This spindle centres a rotary table's faceplate, holds it down and offers the operator a Morse 4 socket. All heights count down from the table's face. The faceplate has a 55 mm centre bore and a flat underside at 38 mm. A bronze bush of 60 mm bore runs from 57 to 92 mm; a 51110 thrust bearing (50 × 70 × 14 mm) bears upwards on the housing at 100 mm, and a self-locking M50 × 1.5 nut, 14 mm high, closes it from below. A lid with a 40.2 mm bore lies between 131 and 142 mm and must be sealed against the spindle. Tools or plugs in the socket have to be driven out from below. Side loads reach 2.5 kN at the face, at hand speed. The socket must run true within 0.02 mm. Forty a year.

Journal and socket both wear and must share one axis, so the spindle is turned from 31CrMoV9, nitrided, and ground on journal, seats and taper in one holding. The socket can also shift by all the play that the journal has in its bush, and the 0.03 mm that serves at the spigot and the bearing seat would alone exceed the 0.02 mm allowed. So the journal is ground to 0.010 to 0.015 mm under the bush's bore, measured once the bush is pressed in, which is 59.985 to 59.990 mm for a bore of 60.000 mm; that leaves at least 0.005 mm for the taper's own run-out.

A 55 mm spigot centres the faceplate and ends 0.2 mm below its face, clear of the work. Under it, a flange 110 mm across and 16 mm thick takes four M10 screws on an 82 mm circle. The 60 mm journal follows, then the 50 mm bearing seat and thread, then a 40 mm tail with a groove for an O-ring of 2.5 mm cord. The diameters fall towards the tail, so bearing and nut slide on from below.

If the bush took the whole side load, 2,500 N × 57 mm = 142 Nm would stress the hollow journal to about 7 MPa, so stiffness and wear set the size. A 28 mm hole below the taper admits a drift.

CAD program (OpenSCAD, mm):

```openscad
// Spindle.

$fn = 180;
eps = 0.01;

edge = 0.5;  // broken edges of the shaft
SLIP = 0.03;
JOURNAL_PLAY = 0.012;  // grind to 0.010 to 0.015 under the bush's bore, measured once pressed in
BUSH_END = -92;
THRUST_W = -100;
COVER_W = -134;
UNDERSIDE = -38;
CENTRE_D = 55;
CENTRE_SCREW_R = 41;
MORSE_D = 31.267;
MORSE_TAPER = 0.0519;
MORSE_L = 98;
SPINDLE_TOP = -0.2;

COVER_BOTTOM = COVER_W - 8;

// A point of the Morse 4 taper.
function morse(z) = [(MORSE_D + MORSE_TAPER * (z - SPINDLE_TOP)) / 2, z];

CENTRE_ANGLES = [45 : 90 : 315];

// for a 51110 thrust bearing and its lock nut
SPINDLE_FLANGE = UNDERSIDE - 16;
NUT_W = THRUST_W - 14;
SPINDLE_END = COVER_BOTTOM + 1;

thread_d = 40;  // the plain tail; the M50 x 1.5 thread is cut on thrust_d
thrust_d = 50;
bush_d = 60;
flange_d = 110;

module outside() {
    rotate_extrude()
        polygon([
            [0, SPINDLE_END],
            [thread_d / 2 - edge, SPINDLE_END],
            [thread_d / 2, SPINDLE_END + edge],
            [thread_d / 2, NUT_W - 15],
            [thrust_d / 2 - edge, NUT_W - 15],
            [thrust_d / 2, NUT_W - 15 + edge],
            [thrust_d / 2, NUT_W + 2],
            [(thrust_d - SLIP) / 2, NUT_W + 2],
            [(thrust_d - SLIP) / 2, BUSH_END + 1],
            [(bush_d - JOURNAL_PLAY) / 2 - edge, BUSH_END + 1],
            [(bush_d - JOURNAL_PLAY) / 2, BUSH_END + 1 + edge],
            [(bush_d - JOURNAL_PLAY) / 2, SPINDLE_FLANGE],
            [flange_d / 2 - edge, SPINDLE_FLANGE],
            [flange_d / 2, SPINDLE_FLANGE + edge],
            [flange_d / 2, UNDERSIDE - edge],
            [flange_d / 2 - edge, UNDERSIDE],
            [(CENTRE_D - SLIP) / 2, UNDERSIDE],
            [(CENTRE_D - SLIP) / 2, SPINDLE_TOP - edge],
            [(CENTRE_D - SLIP) / 2 - edge, SPINDLE_TOP],
            [0, SPINDLE_TOP]
        ]);
}

module inside() {
    rotate_extrude()
        polygon([
            [0, SPINDLE_END - eps],
            [14, SPINDLE_END - eps],
            [14, -MORSE_L],
            morse(-MORSE_L),
            morse(SPINDLE_TOP - 0.8),
            [MORSE_D / 2 + 0.8, SPINDLE_TOP],
            [MORSE_D / 2 + 0.8, SPINDLE_TOP + eps],
            [0, SPINDLE_TOP + eps]
        ]);
}

module groove(d, z, width) {
    rotate_extrude()
        translate([d / 2, z])
            square([d / 2, width]);
}

module faceplate_screws() {
    depth = UNDERSIDE - SPINDLE_FLANGE + 3;
    for (a = CENTRE_ANGLES)
        rotate([0, 0, a])
            translate([CENTRE_SCREW_R, 0, UNDERSIDE - depth])
                cylinder(d = 10, h = depth + eps);
}

difference() {
    outside();
    inside();
    groove(36, COVER_W - 3.5, 3.15);
    faceplate_screws();
}
```
